A bone pin in a patient is held by a steel chuck at the end of a metal arm. This part separates the two electrically.

1. It sits between two flat steel faces, each 36 mm across with a 0.5 mm chamfer, on one axis. The chuck's face has a 14 mm bore in its middle.
2. Four M4 screws join the faces, on a 26 mm circle at 45°, 135°, 225° and 315°. Each runs in an insulating bush 6 mm across.
3. The bushes stand 7 mm out of the chuck's face and must enter the other face by at least 1.5 mm, to hold the chuck against turning. Their holes there are 2.5 mm deep.
4. Creepage between the faces: at least 4 mm.
5. Load: 17 Nm of bending, plus about 2 kN of clamping from each screw. The joint must not work loose.
6. Blood, saline and disinfectant reach it.
7. 100 a year.

Creepage asks for a thickness of at least 4 mm. The bushes ask for at least 7 - 2.5 = 4.5 mm, or they would bottom in the far face, and for at most 7 - 1.5 = 5.5 mm. I choose 5 mm, so the bushes still enter the far face by 2 mm.

The disc is cut from 5 mm sheet of glass-epoxy laminate (G10), with the layers parallel to the faces. The sheet is measured first and must be 4.6 to 5.4 mm thick: the bushes then enter the far face by 2.4 to 1.6 mm. A soft plastic would creep under the screws and let the joint loosen. Here the clamping presses with 8,000 N / 690 mm² = 12 MPa, and the bending adds 17,000 / 3,500 = 5 MPa at the edge, which is little for this laminate.

Need 6 rules out phenolic laminate rod, which would bear the pressure as well. It takes up about 1% of water in a day, and its layers would lead saline from one steel face to the other, so the insulation would fall. Glass-epoxy takes up about 0.1%, and in a disc cut from sheet no layer runs from face to face.

It is 36 mm across, flush with both faces, so it supports them out to their chamfers. These leave a groove 0.5 mm wide on each side of the disc, which must be wiped clean of fluid. The middle stays solid, which leaves no path through the centre. Four 6.1 mm holes, drilled in a jig, fit closely round the bushes, which keep the disc in place without further pins.

CAD program (CadQuery, mm):

```python
"""Wrist insulator, cut from 5 mm glass-epoxy sheet (G10), its layers parallel to the faces. The origin is on the disc's axis, 52 mm above it: the chuck's face lies at z = -57, the arm's at z = -52."""

import cadquery as cq

CHUCK_R = 18
CHUCK_Z = (-78, -57)
CHUCK_BOLT_R = 13
WRIST_FLANGE_Z = (-52, -45)
CHUCK_BUSH_D = 6

disc = (
    cq.Workplane("XY", origin=(0, 0, CHUCK_Z[1]))
    .circle(CHUCK_R)
    .polarArray(CHUCK_BOLT_R, 45, 360, 4)
    .circle((CHUCK_BUSH_D + 0.1) / 2)
    .extrude(WRIST_FLANGE_Z[0] - CHUCK_Z[1])
)

result = disc
```
